- Clamps a bare copper conductor, from 14 AWG up to 9.5 mm round, onto a copper strap in a contactor, with no clamping force on the plastic round it.
- Datum: the strap's underside. The strap is 10.2 mm wide and 3.04 mm thick and passes right through.
- Below the strap: 1.9 mm to the plastic floor.
- Sides: ribs 16.1 mm apart. Along the strap: 17.2 mm between a plastic step and the strap's shoulders. Above: a cover at 32 mm.
- Screw: M12 x 1.5, headless, driven from above to 5.65 N m. It must back off far enough to free the whole opening.
- The clamp may float a little, but must stay on the strap.
- Copper conductors and strap, 120 A, air to 65 °C, some damp.
- Six in each contactor: 300,000 a year.

A closed ring does this: the screw pushes down through its roof and its floor pulls up under the strap. The section is the same all along, so I saw it from a 6061-T6 extrusion, 15.2 mm long, then drill, tap and tin it. Tin keeps the aluminium from corroding against copper.

The screw pulls about 5.65 / (0.2 x 0.012) = 2,350 N. The two walls, less the thread, have about 66 mm², so they see 35 MPa. The floor is only 1.7 mm thick, because the room below is 1.9. The strap nearly fills the 10.6 mm opening, is much stiffer, and carries the load out to the walls.

The roof is 2.8 mm, under two turns of thread. So the opening narrows from 10.6 to 8.9 mm at the top, and the tap runs on down the walls, which hold nearly half of each turn there and about a third lower down. The price is 1.2 mm of metal beside the thread, and less width for a flattened bundle. A 9.5 mm round conductor still goes in.

The part in CadQuery (millimetres):

```python
"""Lug. Z = 0 is the underside of its floor, 1.7 below the strap's underside; the strap runs along Y."""

import cadquery as cq

LUG_L = 15.2
LUG_H = 20.4
LUG_W, LUG_HEAD_W, LUG_OPENING, LUG_THROAT, LUG_FLOOR, LUG_ROOF = 15.5, 14.4, 10.6, 8.9, 1.7, 2.8
LUG_SCREW_D = 12
LUG_SINK_D = 12.8
STRAP_T = 3.04


def mirror_x(corners):
    """The right half of an outline, closed by its mirror image."""
    return corners + [(-x, y) for x, y in corners[::-1] if x]


def lug_side(wide, narrow, bottom, top, radius):
    corners = mirror_x([(wide / 2, bottom), (wide / 2, 10), (narrow / 2, 15), (narrow / 2, top)])
    return (
        cq.Sketch()
        .polygon(corners + corners[:1])
        .vertices("not(<Y or >Y)")
        .fillet(10)
        .reset()
        .vertices("<Y or >Y")
        .fillet(radius)
        .reset()
    )


LUG_OUTLINE = lug_side(LUG_W, LUG_HEAD_W, 0, LUG_H, 1.2)
LUG_WINDOW = lug_side(LUG_OPENING, LUG_THROAT, LUG_FLOOR, LUG_H - LUG_ROOF, 0.4)
LUG_THREAD_L = LUG_H - LUG_FLOOR - STRAP_T

window = cq.Workplane("XZ").placeSketch(LUG_WINDOW).extrude(LUG_L / 2, both=True)

lug = (
    cq.Workplane("XZ")
    .placeSketch(LUG_OUTLINE)
    .extrude(LUG_L / 2, both=True)
    .cut(window)
    .faces(">Z")
    .workplane(origin=(0, 0, LUG_H))
    .cskHole(LUG_SCREW_D, LUG_SINK_D, 90, depth=LUG_THREAD_L)
)

result = lug
```
